Three bought hypoid wheels in a robot's gear case are screwed to their hubs. Each must sit at the right depth against its pinion, though housings and hubs scatter. Design the piece that sets this depth.

- It lies between hub and wheel, in a gap of 0.5 mm nominal. The error to take up is at most 0.18 mm either way.
- The wheel is centred on a 79 mm pilot. Its back face reaches out to 110 mm.
- Eight M5 screws on an 88 mm circle pass through.
- On one of the three hubs the wheel also clamps a bearing's inner ring, of 100 mm bore, through this piece.
- It works in gear grease, always under clamping load.
- The depth is set at assembly, after measuring.
- 900 a year.

Depth is best set by choosing a thickness, so this is a flat ring from a set that runs from 0.3 to 0.7 mm. That covers 0.2 mm either way, a little more than the 0.18 mm asked. The one shown is the middle of the set, 0.5 mm.

Shim stock of 304 comes rolled to thickness, and the laser cuts the outline without touching that thickness.

The outside is 110 mm, as wide as the wheel's back. A ring that ended at 100 mm would miss the bearing's inner ring and leave it unclamped. With the full width one shape serves all three wheels.

The bore is 79.2 mm and slips over the pilot without centring anything. Eight 5.5 mm holes let the screws through; inside them 1.65 mm of metal remains, enough for a piece that is only squeezed.

The model, in build123d:

```python
"""Large shim."""

import functools
import math
from collections import namedtuple
from build123d import *

FRONT = (1, 0, 0)
LEFT = (0, 1, 0)
UP = (0, 0, 1)
HERE = Location()
Ring = namedtuple("Ring", "bore outer width")  # a bearing or seal
Screws = namedtuple("Screws", "name size length grip places kind")
Cut = namedtuple("Cut", "kind name at way size depth above cored", defaults=[0, 0])  # a machined feature, entered against way
Hypoid = namedtuple("Hypoid", "outer inner bore hub circle count offset root")


def place(frame, origin, z=UP, x=None):
    return frame * Plane(origin, x_dir=x or (LEFT if abs(Vector(z).X) > 0.99 else UP if abs(Vector(z).X) > 0.01 else FRONT), z_dir=z).location


def point(frame, *xyz):
    return (frame * Pos(*xyz)).position


def heading(frame, way):
    return point(frame, *way) - frame.position


def polar(radius, angle):
    return radius * math.cos(math.radians(angle)), radius * math.sin(math.radians(angle))


def circle_of(diameter, count, z, first=0):
    return [(*polar(diameter / 2, first + 360 * k / count), z) for k in range(count)]


def screws(name, size, length, grip, frames, way, spots, kind="ISO4762"):
    frames = frames if isinstance(frames, list) else [frames]
    return Screws(name, size, length, grip, [place(frame, spot, way) for frame in frames for spot in spots], kind)


def seen_from(frame, pattern, drop, only):
    return [(point(at, 0, 0, -drop), heading(at, UP)) for at in (frame.inverse() * p for p in pattern.places[:only])]


def cleared(pattern, frame, only=None, drop=0, depth=0, from_behind=False):
    spots = seen_from(frame, pattern, pattern.grip if from_behind else drop, only)
    return [Cut("drill", pattern.name, at, -way if from_behind else way, CLEARANCE[pattern.size], (depth or pattern.grip) + 0.5) for at, way in spots]


PITCH = {3: 0.5, 4: 0.7, 5: 0.8, 6: 1, 8: 1.25, 10: 1.5, 12: 1.75, 16: 2, 20: 1.5, 36: 1.5}
TAP_DRILL = {3: 2.5, 4: 3.3, 5: 4.2, 6: 5, 8: 6.8, 10: 8.5, 12: 10.2, 16: 14, 20: 18.5, 36: 34.5}
CLEARANCE = {3: 3.4, 4: 4.5, 5: 5.5, 6: 6.6, 8: 9, 10: 11, 12: 13.5, 16: 18}
LEAD_IN = 0.5
SHIM = 0.5
CUTTER_RADIUS = 10
DRILL_POINT = 140
PLATE = 20
SHOULDER_X = 105
SHOULDER_Z = 425
UPPER_ARM = 840
ELBOW_OFFSET = 145
FOREARM = 1340
LEAN, DIP, BEND = 32, 39, 42  # upper arm back, forearm down, flange down
BASE = Pos(0, 0, PLATE) * Rot(0, 0, 180)
ARM = place(BASE, (SHOULDER_X, 0, SHOULDER_Z), LEFT, UP) * Rot(0, 0, -LEAN)  # x along the arm, z to the left
ELBOW = Pos(point(ARM, UPPER_ARM, 0, 0)) * Rot(0, 0, 180) * Rot(0, DIP, 0)
FORE = ELBOW * Pos(0, 0, ELBOW_OFFSET)
WRIST = FORE * Pos(FOREARM, 0, 0)
HAND = WRIST * Rot(0, BEND, 0)
ROLL_AXIS, WRIST_AXIS, FLANGE_AXIS = (place(frame, (0, 0, 0), FRONT) for frame in (FORE, WRIST, HAND))  # z forward, x to the left
LARGE_HYPOID, SMALL_HYPOID = Hypoid(124, 98, 79, 110, 88, 8, 31, 7), Hypoid(76, 56, 16, 38, 25, 8, 17.6, 6)
WHEEL_WEB = 6
ROLL_BEARING, ROLL_SEAL = Ring(100, 140, 20), Ring(110, 130, 8)
ROLL_BACK = 58
BEND_BACK = 2
FLANGE_BACK = -46
WHEELS_AT = [ROLL_AXIS * Pos(0, 0, ROLL_BACK) * Rot(180, 0, 0), ROLL_AXIS * Pos(0, 0, BEND_BACK), ROLL_AXIS * Pos(0, 0, FLANGE_BACK)]
ROLL_WHEEL_SCREWS, BEND_HUB_SCREWS, FLANGE_HUB_SCREWS = (screws(name + " screw", 5, 14, WHEEL_WEB, at, UP, circle_of(LARGE_HYPOID.circle, LARGE_HYPOID.count, WHEEL_WEB, 22.5))
                                                         for name, at in zip(("Roll wheel", "Bend hub", "Flange hub"), WHEELS_AT))
LARGE_SHIM_HOLES = cleared(ROLL_WHEEL_SCREWS, WHEELS_AT[0])
SMALL_SHIM, LARGE_SHIM, PRELOAD_SHIM = (Ring(bore + 0.2, outer, SHIM) for bore, outer in ((SMALL_HYPOID.bore, SMALL_HYPOID.hub), (LARGE_HYPOID.bore, LARGE_HYPOID.hub), (ROLL_BEARING.bore, ROLL_SEAL.bore)))


def outline(circles, inset=0.0):
    """The face inside a band laid anticlockwise round circles; a negative radius is a hollow corner."""
    circles = [(Vector(x, y), r - inset) for x, y, r in circles]
    normals = [math.degrees(math.atan2((b - a).Y, (b - a).X) - math.acos((ra - rb) / (b - a).length)) for (a, ra), (b, rb) in zip(circles, circles[1:] + circles[:1]) if a != b]
    with BuildSketch() as sketch:
        if not normals:
            with Locations(circles[0][0]):
                Circle(circles[0][1])
        else:
            with BuildLine():
                for k, (centre, r) in enumerate(circles):
                    turn = (normals[k] - normals[k - 1]) % 360 - 360 * (r < 0)
                    ThreePointArc(*[centre + Vector(polar(r, normals[k - 1] + turn * f)) for f in (0, 0.5, 1)])
                    following, next_r = circles[(k + 1) % len(circles)]
                    Line(centre + Vector(polar(r, normals[k])), following + Vector(polar(next_r, normals[k])))
            make_face()
    face = sketch.sketch.face()
    return face if face.normal_at().Z > 0 else -face


def rim_face(circles, inside):
    """The face between an outline and a face inside it."""
    return Face(outline(circles).outer_wire(), [inside.outer_wire()])


def ring_face(ring):
    return rim_face([(0, 0, ring.outer / 2)], outline([(0, 0, ring.bore / 2)]))


def polygon(points, plane=Plane.XY):
    return plane.location * Face(Wire.make_polygon([Vector(*p) for p in points]))


@functools.cache
def cutter(kind, size, depth, above):
    """The room that a machined feature takes, with its mouth on z = 0."""
    with BuildPart() as room:
        if isinstance(size, tuple):
            with BuildSketch(Plane.XY.offset(-depth)):
                if kind == "skim":
                    Rectangle(*size)
                else:
                    RectangleRounded(*size[:2], size[2] if kind == "window" else CUTTER_RADIUS)
            extrude(amount=depth + above + 0.2)
        else:
            r, top = size / 2, above + 0.2 * (kind != "groove")
            wall = [(r + LEAD_IN + 0.2, 0.2), (r, -LEAD_IN), (r, -depth)] if kind == "seat" else [(r, top), (r, -depth)]
            if kind in ("tap", "ream"):
                core, deeper = pilot_hole(kind, size)
                wall += [(core / 2, -depth), (core / 2, -depth - deeper)]
            tip = wall[-1][0] / math.tan(math.radians(DRILL_POINT / 2)) if kind in ("tap", "ream", "drill") else 0
            revolve(polygon([(0, wall[0][1]), *wall, (0, wall[-1][1] - tip)], Plane.XZ), Axis.Z)
    return room.part


def pilot_hole(kind, size):
    """The drill under a tap or reamer, and how much deeper it goes."""
    return (TAP_DRILL[size], 2 * PITCH[size]) if kind == "tap" else (size - (0.2 if size <= 13 else 0.25), 0.5)


def room_of(cut):
    return place(HERE, cut.at, cut.way) * cutter(cut.kind, cut.size, cut.depth, cut.above)


def machine(cuts):
    """Takes the faces and bores one by one, then each kind of hole, out of the part that is being built."""
    holes = ("spot", "drill", "tap", "ream")
    for batch in [[c] for c in cuts if c.kind not in holes] + [[c for c in cuts if c.kind == kind] for kind in holes]:
        if batch:
            add([room_of(c) for c in batch], mode=Mode.SUBTRACT)


face = ring_face(LARGE_SHIM)
thickness = SHIM
holes = LARGE_SHIM_HOLES

with BuildPart() as piece:
    extrude(face, amount=thickness, dir=UP)
    machine(holes)

result = piece.part
```
